- Job: hold a gearmotor on a robot's deck, with its shaft level and 16.65 mm above the deck.
- Gearmotor, measured from the gearbox's face: body 25 mm across and 19 long, then a can of 24.4; nose 7 across and 2.5 long; two M3 threads 17 apart, level with the shaft.
- Deck: 3 mm thick, with two 3.4 mm holes 22 apart, 6.2 behind the gearbox's face, reached from below.
- In front of the face turns a wheel: its boss, 22 across, starts at 4.4, and its rim, beyond radius 22.8, at 3.1.
- Load: 0.2 N·m at stall, 1.4 N from the wheel.
- Indoors; up to 50 °C in a parked car.
- 400 a year.

The shaft's height is what counts, so one small feature sets it. A pilot of 7.04 mm takes the gearbox's nose and is milled after printing at 16.65 mm from the foot. The sleeve round the gearbox is only a loose housing, bored 25.4.

PETG stands the car's heat. The mount prints on its outer face, so the bore stands upright and comes out round.

The end wall is 2 mm. With M3 button heads of 1.65 that makes 3.65, and the wheel's boss starts at 4.4. A 3 mm wall would make the heads rub.

The sleeve is 28.6 wide, round above and square below, which leaves 1.6 mm at the sides. The square corners give the two deck screws their depth: pilots of 2.5 mm, 7.5 deep, end 0.7 mm short of the bore. Stall torque pulls on one of them with about 200 / 22 = 9 N.

The part in CadQuery (millimetres):

```python
"""Motor mount. z runs outward along the axle and is 0 on the outer face; y is up."""

import cadquery as cq

M3_CLEAR, M3_PILOT = 3.4, 2.5  # the pilots take thread-forming screws in the prints
LEAD_IN = 0.3
SLIP = 0.02
PRINT_PLAY = 0.4  # what a printed pocket is larger than the part that drops into it
WHEEL_D = 60.3
AXLE_Z = WHEEL_D / 2
DECK_Z = 13.5
MOUNT_SCREW_X = 11
MOUNT_SCREW_Y = 50.5
GEARBOX_D = 25
NOSE_D = 7
FACE_HOLES = 17
MOTOR_Y = 56.7  # the gearbox's face
MOUNT_W, MOUNT_L, MOUNT_WALL, MOUNT_BORE = 28.6, 18.4, 2, GEARBOX_D + PRINT_PLAY
MOUNT_Y = MOTOR_Y + MOUNT_WALL  # its outer face
PILOT_D = NOSE_D + 2 * SLIP
AXLE_H = AXLE_Z - DECK_Z  # the pilot for the gearbox's nose is cut to this height from the foot
SIDES = (-1, 1)


def is_rim(edge, radius, z):
    """Whether it is a round edge of that radius at that height."""
    return abs(edge.radius() - radius) < 1e-3 and abs(edge.Center().z - z) < 1e-3


bore = cq.Workplane("XY", origin=(0, 0, -MOUNT_WALL)).circle(MOUNT_BORE / 2).extrude(-MOUNT_L)

mount = (
    cq.Workplane("XY")
    .moveTo(-MOUNT_W / 2, 0)
    .lineTo(-MOUNT_W / 2, -AXLE_H)
    .lineTo(MOUNT_W / 2, -AXLE_H)
    .lineTo(MOUNT_W / 2, 0)
    .threePointArc((0, MOUNT_W / 2), (-MOUNT_W / 2, 0))
    .close()
    .extrude(-MOUNT_L)
    .cut(bore)
    .faces(">Z")
    .workplane(origin=(0, 0, 0))
    .hole(PILOT_D)  # centres the gearbox
    .faces(">Z")
    .workplane(origin=(0, 0, 0))
    .pushPoints([(sx * FACE_HOLES / 2, 0) for sx in SIDES])
    .hole(M3_CLEAR)
)
mount = (
    mount.edges("%CIRCLE")
    .filter(lambda e: is_rim(e, MOUNT_BORE / 2, -MOUNT_L) or is_rim(e, PILOT_D / 2, -MOUNT_WALL))
    .chamfer(LEAD_IN)
)
mount = (
    mount.copyWorkplane(cq.Workplane("XZ", origin=(0, -AXLE_H, 0)))
    .pushPoints([(sx * MOUNT_SCREW_X, MOUNT_SCREW_Y - MOUNT_Y) for sx in SIDES])
    .cskHole(M3_PILOT, M3_PILOT + 2 * LEAD_IN, 90, depth=7.5)
)

result = mount
```
